A 7 t forging manipulator turns its load through this gear, at the tail of the main shaft.

- Pinion: 30 teeth, module 6, 130 mm wide, 390 mm from the shaft's axis. The shaft must turn 3.33 times slower.
- Shaft end: 300.09 mm in diameter, entering the gear by 20 mm. It has twelve M20 threads on a 245 mm circle, and room for two 16 mm dowels on 220 mm.
- Bolts: M20 × 150, class 10.9, from the rear, at least 30 mm into the shaft.
- Rear face: an oil swivel with a 99.85 mm spigot and three M12 bolts on a 155 mm circle. A 70 mm oil tube passes through the middle.
- Torque: 28 kN m, with peaks of 35, in both directions.
- Room: 335 mm from the axis to each side.
- Greased teeth, closed case. Six a year.

The ratio and centre distance give 100 teeth and a 600 mm pitch circle; the tips reach 612 mm. At 35 kN m the teeth carry 35 / 0.3 = 117 kN. Over 130 mm of width and module 6, with a form factor of 2.2, that is about 330 MPa at the root. Case-hardened 16MnCr5 takes this and resists wear under grease.

The gear is a solid disc, hobbed before hardening. A 20 mm recess centres it on the shaft. It is ground after hardening, because the disc moves in the heat. The 110 mm web behind it leaves 40 mm of each bolt in the shaft.

Friction under the bolts carries about 35 kN m, no more than the peak, so two dowels back it up. The 100 mm bore centres the swivel and clears the oil tube. Six 9 mm holes on a 450 mm circle clamp the disc for milling.

The part in build123d (millimetres):

```python
"""Peel gear, on the shaft's axis. Its rear face lies at z = 0, and the shaft enters from the top."""

import math
from build123d import *

PRESS = 0.09  # the shaft's end is this much over 300, for the press fit of its bearing
PILOT_PLAY = 0.15
CLAMP_HOLE_D = 9  # screws hold wide pieces on the mill's table through such holes
PITCH = {6: 1, 8: 1.25, 10: 1.5, 12: 1.75, 16: 2, 20: 2.5, 24: 3}  # ISO 261 coarse
CLEAR = {6: 6.6, 8: 9, 10: 11, 12: 13.5, 16: 17.5, 20: 22, 24: 25}  # ISO 273
MODULE, BACKLASH, GEAR_W = 6, 0.4, 130  # the hob's largest module, on a wide case-hardened face
PEEL_TEETH = 100
REAR_BEARING = (300, 420)
GEAR_RECESS = 20
GEAR_BORE = 100
GEAR_PCD = 245
GEAR_BOLTS = 12
GEAR_CLAMP_PCD = 450
DOWEL_D = 16
DOWEL_PCD = 220
DOWEL_ANGLE = 15
SWIVEL_PCD = 155
SWIVEL_BOLTS = 3
HIGH = (Align.CENTER, Align.CENTER, Align.MAX)


def toward(length, angle, origin=(0, 0)):
    return (origin[0] + length * math.cos(math.radians(angle)), origin[1] + length * math.sin(math.radians(angle)))


def ring_of(pcd, count, start=0):
    return [toward(pcd / 2, start + 360 * k / count) for k in range(count)]


def face_of(edges):
    face = Face(Wire(edges))
    return face if face.normal_at().Z > 0 else -face


def arc(centre, radius, start, end):
    return Edge.make_three_point_arc(*(toward(radius, angle, centre) for angle in (start, (start + end) / 2, end)))


def drilled(places, diameter, depth):
    with Locations(*places):
        Cylinder(diameter / 2, depth, align=HIGH, mode=Mode.SUBTRACT)


def tapped(places, diameter, depth):
    """Blind threads, each drilled three pitches deeper."""
    drilled(places, diameter, depth)
    drilled(places, diameter - PITCH[diameter], depth + 3 * PITCH[diameter])


def on_top(centres, z):
    return [Pos(x, y, z) for x, y in centres]


def beneath(centres, z=0):
    return [Pos(x, y, z) * Rot(180, 0, 0) for x, y in centres]


def gear_outline(teeth):
    """Involute teeth of 20 degrees, the first on +X, with the root that a hob leaves."""
    pitch, pressure = MODULE * teeth / 2, math.radians(20)
    base, tip, root, hob_r = pitch * math.cos(pressure), pitch + MODULE, pitch - 1.25 * MODULE, 0.25 * MODULE
    half = (math.pi * MODULE - BACKLASH) / 4
    sunk = 1.25 * MODULE - hob_r
    offset = half + sunk * math.tan(pressure) + hob_r / math.cos(pressure)
    fillet = []
    for k in range(6):
        lean = (math.pi / 2 - pressure) * k / 5
        along = sunk * math.tan(lean)
        spot = (pitch - sunk - hob_r * math.cos(lean), -along - hob_r * math.sin(lean))
        fillet.append((math.hypot(*spot), math.degrees(math.atan2(spot[1], spot[0]) + (offset + along) / pitch)))
    involute = lambda r: math.tan(math.acos(base / r)) - math.acos(base / r)
    radii = [fillet[-1][0] + (tip - fillet[-1][0]) * (k / 6) ** 1.5 for k in range(1, 7)]
    flank = [fillet[-1], *[(r, math.degrees(half / pitch + involute(pitch) - involute(r))) for r in radii]]
    edges, step = [], 360 / teeth
    for k in range(teeth):
        side = lambda curve, way: Edge.make_spline([Vector(toward(r, k * step + way * a)) for r, a in curve[::-way]])
        edges += [side(fillet, -1), side(flank, -1), arc((0, 0), tip, k * step - flank[-1][1], k * step + flank[-1][1]), side(flank, 1), side(fillet, 1)]
        edges.append(arc((0, 0), root, k * step + fillet[0][1], (k + 1) * step - fillet[0][1]))
    return face_of(edges)


CENTRE = [(0, 0)]
GEAR_HOLES = ring_of(GEAR_PCD, GEAR_BOLTS)
GEAR_CLAMP_HOLES = ring_of(GEAR_CLAMP_PCD, 6)
DOWEL_HOLES = ring_of(DOWEL_PCD, 2, DOWEL_ANGLE)
SWIVEL_HOLES = ring_of(SWIVEL_PCD, SWIVEL_BOLTS, 90)

web = GEAR_W - GEAR_RECESS
with BuildPart() as gear:
    extrude(gear_outline(PEEL_TEETH), GEAR_W)
    drilled(on_top(CENTRE, GEAR_W), REAR_BEARING[0] + PRESS + PILOT_PLAY, GEAR_RECESS)
    drilled(on_top(CENTRE, web), GEAR_BORE, web)
    drilled(on_top(GEAR_HOLES, web), CLEAR[20], web)
    drilled(on_top(DOWEL_HOLES, web), DOWEL_D, web)
    drilled(on_top(GEAR_CLAMP_HOLES, GEAR_W), CLAMP_HOLE_D, GEAR_W)
    tapped(beneath(SWIVEL_HOLES), 12, 25)

result = gear.part
```
